- Carries an inductive M12 switch that tells whether a machine's service hatch is shut.
- Datum: the wall's inner face and the upper edge of the hatch's opening.
- The switch hangs upright, 20 mm from the wall, looking down. Its face must stand 2 mm above the shut hatch's upper rim, which lies 3 mm below the opening's edge.
- The switch has a hexagon of 17 mm above its mounting thread. The thread is 10 mm long from there to the sensing face, and takes a nut 17 mm wide and 4 mm high. Its body ends 40 mm above the hexagon's underside.
- The hatch and its rim swing outward and must pass freely.
- Load: a knock or a tug on the lead, 50 N.
- Oil mist.
- Needed: 600 a year.

The gap fixes the height. With the hexagon resting on a plate whose top is 9 mm above the opening's edge, the sensing face ends 2 mm above the rim. The nut under the plate still clears the rim by 5 mm.

An angle folded from 2.7 mm DC01 does this with one bend. Its leg runs upward along the wall for 30 mm, away from the opening, and is welded there. The plate reaches 14 mm past the switch's axis, enough for the nut's corners at 10 mm. On the wall side the switch's hexagon keeps 7 mm from the leg.

The plate is 40 mm wide. A 50 N tug at the lead, 40 mm above it, gives about 60 N/mm² beside the hole, so the bracket does not bend for good. The hole is 12.3 mm. The bracket is laser cut, folded and powder coated together with its wall.

CAD program (CadQuery, mm):

```python
"""Sensor bracket."""

import cadquery as cq

MEDIUM = 2.66
SENSOR_REACH = 20


def make_sensor_bracket():
    """Welded to the wall above a hatch. Drawn upside down: z points down, and x toward the wall.
    The origin is on the switch's axis, where its hexagon rests: 20 from the wall and 9 above the opening's edge"""
    inside = SENSOR_REACH - MEDIUM
    return (
        cq.Workplane("XZ")
        .polyline([
            (-14, MEDIUM),
            (SENSOR_REACH, MEDIUM),
            (SENSOR_REACH, -30),
            (inside, -30),
            (inside, 0),
            (-14, 0),
        ])
        .close()
        .extrude(20, both=True)
        .edges("|Y").edges(">X and >Z").fillet(2 * MEDIUM)
        .edges(cq.selectors.NearestToPointSelector((inside, 0, 0))).fillet(MEDIUM)
        .faces(">Z").workplane(origin=(0, 0, 0))
        .hole(12.3)  # sensor bracket M12
    )


result = make_sensor_bracket()
```
